One side of a robot hand's palm folds inward by 15° on a 7 mm shaft, and this part holds that shaft and its drive on the palm's deck, 25 mm below the shaft's axis. Measured along the shaft from under its head, a toothed sector of 11.2 mm pitch radius lies at 14.55 to 17.55 mm and the folding frame's wall at 17.55 to 20.55 mm; a gearmotor, 12 mm in diameter and 20 mm long, sits 14.4 mm below the shaft and turns the sector's pinion (7.2 mm across, at 14.5 to 17.3 mm) on a drive shaft that is 3 mm thick behind the gear and 2 mm before it. The motor's face has two M1.2 threads 9.8 mm apart, one above the other. Three M2.5 screws come up through the deck: two at 3.65 and 9.65 mm along the shaft, 4.4 mm off its axis toward the palm's middle, and one at 9.65 mm, 4.2 mm off on the other side. The frame's wall has a notch at the motor's height, open toward the palm's middle; with the palm flat, its round end, 3.6 mm in radius, reaches 2.6 mm beyond the motor's axis. The fold takes 0.78 N m at its peak, 74 N can act across the shaft 91 mm from its head, and the frame must find its stop here when the palm is flat; 300 a year, for dry rooms.

The shaft's overhang rules. 74 N at 91 mm puts about 770 N on the front bearing, so the shaft gets two flanged plain bushes in one 8 mm bore, as far apart as the 14.55 mm allows. That is about 18 N/mm² on a bush 6 mm long.

The bracket is milled from 7075 aluminium. Below the shaft a 12.4 mm pocket takes the motor, against a 2.4 mm wall that also holds the drive shaft's rear bush.

The pinion's teeth push with 0.78 / 0.0112 = 70 N. An arm therefore reaches round the gear, which runs in a 3.6 mm slot, and bears the shaft's thin end. Both bearings are reamed in line from one side. The arm's round end is also the stop for the folding frame.

The foot has three M2.5 threads. They end in the solid beside and below the motor pocket.

The part in FreeCAD (millimetres):

```python
"""Fold bracket.

X runs along the shaft, whose head bears at x = 17.85; Y points away from the palm's middle and Z away from the deck.
The shaft's axis is at y = z = 0; only FOLD_AXIS and DECK count from the middle of the wrist.
"""

import math
import FreeCAD as App
import Part
from FreeCAD import Vector

X = Vector(1, 0, 0)
Z = Vector(0, 0, 1)
SIDES = (1, -1)
FAR = 60
FOLD_AXIS = Vector(0, 26, 10.5)
SPUR_MODULE = 0.4
SPUR_TEETH = 16
SECTOR_TEETH = 56
PITCH = {2.5: 0.45}
CLEARANCE = {1.2: 1.3}
SUNK_HEAD = {1.2: 2.6}

# outside diameters of the bushes
DRIVE_BUSH = 4.5
OUTRIGGER_BUSH = 3.5
FOLD_BUSH = 8

# the fold motor; its screws' heads pass beside the pinion
MOTOR_D = 12
MOTOR_PILOT = DRIVE_BUSH
MOTOR_SCREW = 1.2
MOTOR_SCREW_CIRCLE = 9.8

DECK = -14.5
FOLD_BRACKET, FOLD_HALF, FOLD_WALL, FOLD_SCREWS = (18.4, 31.85), 7.2, 2.4, [(21.5, -4.4), (27.5, -4.4), (27.5, 4.2)]
FOLD_CENTRES = SPUR_MODULE * (SPUR_TEETH + SECTOR_TEETH) / 2
OUTRIGGER, OUTRIGGER_EYE, OUTRIGGER_GAP = (35.45, 38.05), 2.6, 4.5  # the arm that bears the fold pinion's far end: from and to, radius, room for the gear
FOLD_FOOT = DECK - FOLD_AXIS.z


def bore(part, d, start, way, depth, lead=0.0):
    """A round hole, with a lead-in or countersink of that width at its mouth."""
    part = part.cut(Part.makeCylinder(d / 2, depth, start, way))
    if lead:
        part = part.cut(Part.makeCone(d / 2 + lead, d / 2, lead, start, way))
    return part


def blind_tap(part, d, start, way, depth):
    part = bore(part, d, start, way, depth)
    return bore(part, d - PITCH[d], start, way, depth + 2 * PITCH[d])


def polar(radius, angle):
    return radius * math.cos(math.radians(angle)), radius * math.sin(math.radians(angle))


def round_ended(points, tip, x0, x1):
    """Extrudes an outline in y and z, closed by an arc from its last point over the tip to its first."""
    points = [Vector(x0, y, z) for y, z in points]
    arc = Part.Arc(points[-1], Vector(x0, *tip), points[0]).toShape()
    wire = Part.Wire(Part.makePolygon(points).Edges + [arc])
    return Part.Face(wire).extrude(Vector(x1 - x0, 0, 0))


def fold_bracket_blank():
    eye = 6.4
    # the flanks aim at the eye's points 4 degrees above its middle and enter the eye just below them
    y, z = polar(eye, 4)
    lean = math.degrees(math.atan2(FOLD_HALF - y, z + 12))
    y, z = polar(eye, 2 * lean - 4)
    part = round_ended(
        [(-y, z), (-FOLD_HALF, -12), (-FOLD_HALF, FOLD_FOOT), (FOLD_HALF, FOLD_FOOT), (FOLD_HALF, -12), (y, z)],
        (0, eye), *FOLD_BRACKET)

    low, high = -FOLD_CENTRES - OUTRIGGER_EYE, -FOLD_CENTRES + OUTRIGGER_EYE
    arm = round_ended(
        [(0, high), (-FOLD_HALF, high), (-FOLD_HALF, low), (0, low)],
        (OUTRIGGER_EYE, -FOLD_CENTRES), FOLD_BRACKET[1], OUTRIGGER[1])
    part = part.fuse(arm).removeSplitter()

    gap = Part.makeBox(OUTRIGGER[0] - FOLD_BRACKET[1], FAR + OUTRIGGER_GAP, FAR,
                       Vector(FOLD_BRACKET[1], -OUTRIGGER_GAP, -FAR))
    corners = [e for e in gap.Edges
               if e.BoundBox.ZLength > FAR / 2 and abs(e.CenterOfMass.y + OUTRIGGER_GAP) < 0.01]
    return part.cut(gap.makeFillet(1.6, corners))


def make_fold_bracket():
    part = fold_bracket_blank()
    length = FOLD_BRACKET[1] - FOLD_BRACKET[0]
    part = bore(part, FOLD_BUSH, Vector(FOLD_BRACKET[0], 0, 0), X, length, 0.3)

    seat = Vector(FOLD_BRACKET[0], 0, -FOLD_CENTRES)
    part = bore(part, MOTOR_D + 0.4, seat, X, length - FOLD_WALL)
    part = bore(part, MOTOR_PILOT, seat, X, length)
    part = bore(part, OUTRIGGER_BUSH, seat, X, OUTRIGGER[1] - FOLD_BRACKET[0])

    for x, y in FOLD_SCREWS:
        part = blind_tap(part, 2.5, Vector(x, y, FOLD_FOOT), Z, 3.3)

    # countersunk screws that hold the motor
    d = CLEARANCE[MOTOR_SCREW]
    for side in SIDES:
        at = Vector(FOLD_BRACKET[1], 0, -FOLD_CENTRES + side * MOTOR_SCREW_CIRCLE / 2)
        part = bore(part, d, at, Vector(-1, 0, 0), FOLD_WALL, (SUNK_HEAD[MOTOR_SCREW] - d) / 2)
    return part.removeSplitter()


result = make_fold_bracket()
Part.show(result)
```
